Where the four aluminium arms of a racing quadcopter meet, their roots leave a cross-shaped gap. Please fill it with one part that keeps the roots from buzzing against each other.

The gap is 2 mm wide and 5 mm high, between flat plates above and below. Measured from the craft's centre, its four legs run straight to 9.6 mm and then open out. The root tips at the centre are rounded to 1 mm. The upper plate is 2 mm thick and has a square hole at the centre, 2.9 mm across flats with 1.1 mm corners, turned 45 degrees to the legs. Use it to keep the part in place while an arm is changed.

The rotors shake the frame at up to 500 Hz. Dust and wet grass get in. 500 a year.

The part must be soft enough to squeeze and tough enough to stay whole when an arm is knocked, so I choose TPU. The shape is small and has one direction of draw, which suits a simple mould with a flat plate as its other half.

It is a cross 20 mm over its tips, so the ends just pass the straight part of the gap. The legs are 2.3 mm wide at the foot and taper at 0.6 degrees to 2.2 mm at the top. The roots therefore squeeze them by 0.2 to 0.3 mm over their whole height, and the taper also lets the part leave the mould. The inner corners have the root tips' 1 mm radius.

The cross is 4.2 mm high, 0.8 mm lower than the gap. Solid TPU yields to a squeeze only by bulging. At the full 5 mm, a leg's section of 2.25 x 5 = 11.25 mm² would have to go into a gap of 2 x 5 = 10 mm² that is shut above and below, so the upper plate would not lie down on the arms. At 4.2 mm the section is 2.26 x 4.2 = 9.5 mm² and has room to bulge.

A pin 2.7 mm square and 2.8 mm high bridges the 0.8 mm above the cross and stands in the plate's hole with 0.1 mm play all round, flush with the plate's top. It keeps the cross centred, and the roots keep it from turning.

CAD program (CadQuery, mm):

```python
"""Damper. A cross that the four roots squeeze; its pin stands in the upper plate."""

import math
import cadquery as cq

ARM_T = 5
PLATE_T = 2
ROOT_GAP, ROOT_TIP_R = 2, 1  # the wedge-shaped roots leave a cross-shaped gap for the damper
PIN_HOLE, PIN_HOLE_R, PIN_PLAY = 2.9, 1.1, 0.1  # square hole for the damper's pin
DAMPER_SPAN, DAMPER_SQUEEZE, DAMPER_DRAFT = 20, 0.3, 0.6
DAMPER_H = 4.2  # lower than the arms, so that the squeezed legs have room to bulge


def damper_section(z):
    less = 2 * z * math.tan(math.radians(DAMPER_DRAFT))
    span, width = DAMPER_SPAN - less, ROOT_GAP + DAMPER_SQUEEZE - less
    inner_corners = cq.selectors.BoxSelector((-width, -width, -1), (width, width, 1))
    return (
        cq.Sketch()
        .rect(span, width)
        .rect(width, span)
        .clean()
        .vertices(inner_corners)
        .fillet(ROOT_TIP_R)
        .reset()
        .vertices("<X or >X or <Y or >Y")
        .fillet(ROOT_GAP / 4)
        .reset()
        .moved(cq.Location((0, 0, z)))
    )


damper = cq.Workplane("XY").placeSketch(damper_section(0), damper_section(DAMPER_H)).loft(ruled=True)

pin = (
    cq.Workplane("XY", origin=(0, 0, DAMPER_H))
    .transformed(rotate=(0, 0, 45))
    .rect(PIN_HOLE - 2 * PIN_PLAY, PIN_HOLE - 2 * PIN_PLAY)
    .extrude(ARM_T + PLATE_T - DAMPER_H)  # up to the top of the plate
    .edges("|Z")
    .fillet(PIN_HOLE_R - PIN_PLAY)
)

result = damper.union(pin)
```
